Inside a rotor's hollow lid screw runs a rod that carries a button's push down to a release pin in the hub. Heights are from the screw's lower tip.

The screw's bore is 6.5 mm up to z = 65, then 5.2 mm up to z = 87. There a 1.5 mm cord with a 5 mm hole seals on the rod. At the tip is a recess, 10 mm across and 3.5 deep.

The button has an M4 thread and seats on the rod at z = 126 when at rest. It moves down 7 mm. The release pin's top is at z = -1; the first 1.5 mm of travel must be free. A spring under the button pulls the rod up with about 19 N, and the rod itself must stop that motion. At rest nothing may stick out of the tip.

The push is 50 N at most. Spills and steam reach the lower end. 800 a year.

The seal and the guide bore set the diameter at 5 mm. The rod is ground 17-4PH, smooth enough for the seal as bought; it is turned at its ends and passivated.

The lower end lies at z = 0.5, which gives the 1.5 mm of free travel and keeps it inside the tip. From there to the button's seat is 125.5 mm. Above the shoulder come 8 mm of M4 thread, with a relief so that the button seats fully.

A groove 4 mm across, 2.3 mm from the lower end, takes a snap clip. The clip bears on the ceiling of the tip's recess and stops the spring's pull. It can't be fitted inside the recess, so the rod goes in from the tip with its clip on, and the button is screwed on last.

The push enters at the shoulder, so the thread relief, 3 mm across, carries only the spring's 19 N, about 3 MPa, on top of its tightening. A slight taper below the shoulder leads the rod through bore and seal.

CAD program (build123d, mm):

```python
"""Push rod, drawn from its lower end, which lies 0.5 mm above the screw's tip.

SCREW_Z, ROD_Z and CEILING_Z are heights above the rotor's underside.
"""

from build123d import *

SCREW_Z = 162.5
SCREW_H = 119
GUARD_DEEP = 3.5
STROKE = 7
ROD_D, ROD_Z = 5, SCREW_Z + 0.5
ECLIP_D = 4
ECLIP_H = 0.7
ROD_THREAD = 4
ROD_GRIP = 8
ROD_RELIEF = 1.6
CEILING_Z = SCREW_Z + SCREW_H + STROKE


def section(*corners):
    """Half of a section through the axis; a corner is (r, z) or (r, z, radius)."""
    with BuildSketch(Plane.XZ) as half:
        Polygon(*[corner[:2] for corner in corners], align=None)
        for r, z, *radius in corners:
            if radius:
                fillet(half.vertices().sort_by_distance((r, z))[0], radius[0])
    return half.sketch.face()


def grooves(sizes):
    """Sections of the ring grooves in a shaft, each as diameter, width and the height of its middle."""
    with BuildSketch(Plane.XZ) as rooms:
        for d, width, z in sizes.values():
            with Locations((d / 2, z)):
                Rectangle(5, width, align=(Align.MIN, Align.CENTER))
    return rooms.sketch


ROD_SHOULDER, ECLIP_Z = CEILING_Z - ROD_Z, SCREW_Z + GUARD_DEEP - ECLIP_H - ROD_Z
ROD_TOP = [(ROD_D / 2, ROD_SHOULDER - 1), (ROD_D / 2 - 0.25, ROD_SHOULDER), (ROD_THREAD / 2, ROD_SHOULDER),
           (ROD_THREAD / 2, ROD_SHOULDER + ROD_GRIP - 0.5), (ROD_THREAD / 2 - 0.5, ROD_SHOULDER + ROD_GRIP)]
ECLIP_GROOVE = {"clip groove": (ECLIP_D, ECLIP_H + 0.05, ECLIP_Z + ECLIP_H / 2)}
ROD_GROOVE = {"thread relief": (ROD_THREAD - 1, ROD_RELIEF, ROD_SHOULDER + ROD_RELIEF / 2)}

with BuildPart() as rod:
    revolve(section((0, 0), (ROD_D / 2 - 1, 0), (ROD_D / 2, 1), *ROD_TOP, (0, ROD_SHOULDER + ROD_GRIP)), Axis.Z)
    revolve(grooves(ECLIP_GROOVE | ROD_GROOVE), Axis.Z, mode=Mode.SUBTRACT)

result = rod.part
```
